The fixed part of a small outrunner motor stands on a 5 mm arm and carries bearings and stator. Heights are from the arm's top face, on the shaft axis. Four M3 screws on a 19 mm circle come up through the arm and reach 3 mm into this part. Two 5 x 11 x 5 mm bearings lie at 2.5 to 7.5 mm and 10 to 15 mm; the upper one arrives already pressed on the shaft, from above. The stator has a 13.04 mm bore and sits from 6.5 to 13.5 mm. Its coil links hang to 4.5 mm, outside a 9 mm radius, and three lead ends come down 10.2 mm from the axis, midway between two screws. The propeller pulls the lower bearing up with as much as 25 N, and the motor's torque peaks at 0.3 N m. Build 200,000 a year for dry outdoor use.

Both bearing seats must share one axis, so this is a turned part with its foot milled afterwards. I take 7075-T6 because the tube wall round the upper bearing is only 1 mm, between that bearing and the stator.

A 9.6 mm shoulder parts the bearings. The lower one bears on it from below, so the 25 N goes into metal and does not work against the press fit. Its seat is 10.99 mm, a press. The upper seat is 11.02 mm: that bearing slides in with the shaft and is bonded, so no pressing force goes through the balls.

The tube is 13 mm outside, with a 15 mm step at 6.5 mm on which the stator rests.

The foot is 3.4 mm thick, so a screw that reaches 3 mm stays below its surface. Four separate lugs leave gaps for the lead ends. At 0.3 N m each screw takes 0.3/(4 x 0.0095) = 8 N sideways.

The part in OpenSCAD (millimetres):

```openscad
// Motor base.

$fn = 96;

MOTOR_PCD = 19;  // four M3 on a 19 mm circle
BASE_T = 3.4;
LUG_R = 3;
BASE_HUB_R = 8.3;
LUG_FILLET = 2.1;
BEARING_D = 11;
BEARING_W = 5;
LOW_SEAT_D = BEARING_D - 0.01;
HIGH_SEAT_D = BEARING_D + 0.02;
LOW_BEARING = 2.5;
HIGH_BEARING = 10;
SHOULDER_D = 9.6;
TUBE_D = 13;
TUBE_STEP_D = 15;
TUBE_TOP = HIGH_BEARING + BEARING_W;
STATOR_Z = 6.5;
EDGE = 0.3;
eps = 0.01;

low = LOW_SEAT_D / 2;
high = HIGH_SEAT_D / 2;
shoulder = SHOULDER_D / 2;
tube = TUBE_D / 2;

module base_outline() {
    // round the inner corners where the lugs meet the hub
    offset(r = -LUG_FILLET) offset(delta = LUG_FILLET) {
        circle(BASE_HUB_R);
        for (angle = [45, 135])
            rotate(angle) hull()
                for (x = [-1, 1] * MOTOR_PCD / 2)
                    translate([x, 0]) circle(LUG_R);
    }
}

module bearing_tube() {
    rotate_extrude()
        polygon([
            [0, 0], [TUBE_STEP_D / 2, 0],
            [TUBE_STEP_D / 2, STATOR_Z], [tube, STATOR_Z],
            [tube, TUBE_TOP - EDGE], [tube - EDGE, TUBE_TOP],
            [0, TUBE_TOP]
        ]);
}

module bearing_bore() {
    rotate_extrude()
        polygon([
            [0, -eps], [low + EDGE, -eps], [low + EDGE, 0], [low, EDGE],
            [low, LOW_BEARING + BEARING_W], [shoulder, LOW_BEARING + BEARING_W],
            [shoulder, HIGH_BEARING], [high, HIGH_BEARING],
            [high, TUBE_TOP - EDGE], [high + EDGE, TUBE_TOP],
            [high + EDGE, TUBE_TOP + eps], [0, TUBE_TOP + eps]
        ]);
}

module motor_bolts() {
    for (angle = [45 : 90 : 315])
        rotate(angle) translate([MOTOR_PCD / 2, 0, -eps])
            cylinder(r = 1.5, h = BASE_T + 2 * eps);
}

difference() {
    union() {
        linear_extrude(BASE_T) base_outline();
        bearing_tube();
    }
    bearing_bore();
    motor_bolts();
}
```
